The rear wheels of a small delivery vehicle don't steer. Two tie rods hold them straight, and this part is the fixed point between the rods.

- Both rods end in ball joints with M12 stems, 18 mm long. Their shoulders must seat at 114 mm to each side of the vehicle's middle, on one common axis, which puts the balls at 130 mm.
- Each rod pushes or pulls with up to 1 kN, at up to 12° off the axis as the suspension moves.
- Two upright steel plates of the frame, 5 mm thick, stand across the axis at 60 mm to each side. Their holes will be cut to suit.
- The joints must be replaceable; the part itself stays in the frame for good.
- Road spray and salt.
- Yearly need: 20.

A straight piece with a thread in each end does the whole job, so I saw it from round bar: S235, 24 mm in diameter and 228 mm long, which puts both end faces at 114 mm. The steel can be welded into the two plates and coated with the frame, with its threads masked.

The load hardly matters. At 12° a rod's 1 kN has a side force of 208 N. It acts 67.5 mm outside the plate's face, so 14 Nm on a section modulus of 1,357 mm³ gives 10 MPa. The thread sets the diameter instead: 24 mm leaves 6 mm of steel round the M12.

The thread is 22 mm deep and its drilled hole 27 mm, so the 18 mm stem seats on its shoulder before it runs out of thread. Both ends are drilled and tapped in a jig, to keep them on one axis.

The model, in build123d:

```python
"""Toe bar. It lies along y, with its middle on the origin. It shares its sizes with the front wheels' steering rack, hence the names in RACK."""

from build123d import *

SIDES = (-1, 1)  # the bar's two ends
ON_FLOOR = (Align.CENTER, Align.CENTER, Align.MIN)


def pins(points, diameter, z0, z1, plane=Plane.XY, mode=Mode.ADD):
    with Locations(*[plane.location * Pos(x, y, min(z0, z1)) for x, y in points]):
        Cylinder(diameter / 2, abs(z1 - z0), align=ON_FLOOR, mode=mode)


def holes(points, diameter, z0, z1, plane=Plane.XY):
    pins(points, diameter, z0, z1, plane, Mode.SUBTRACT)


RACK_D = 24
RACK_HALF = 114
RACK_THREAD = (22, 27)


def tie_rod_threads():
    """In both ends of a bar along y."""
    for end in SIDES:
        holes([(0, 0)], 12, end * RACK_HALF, end * (RACK_HALF - RACK_THREAD[0]), Plane.XZ)
        holes([(0, 0)], 10.2, end * RACK_HALF, end * (RACK_HALF - RACK_THREAD[1]), Plane.XZ)


with BuildPart() as bar:
    pins([(0, 0)], RACK_D, -RACK_HALF, RACK_HALF, Plane.XZ)
    tie_rod_threads()

result = bar.part
```
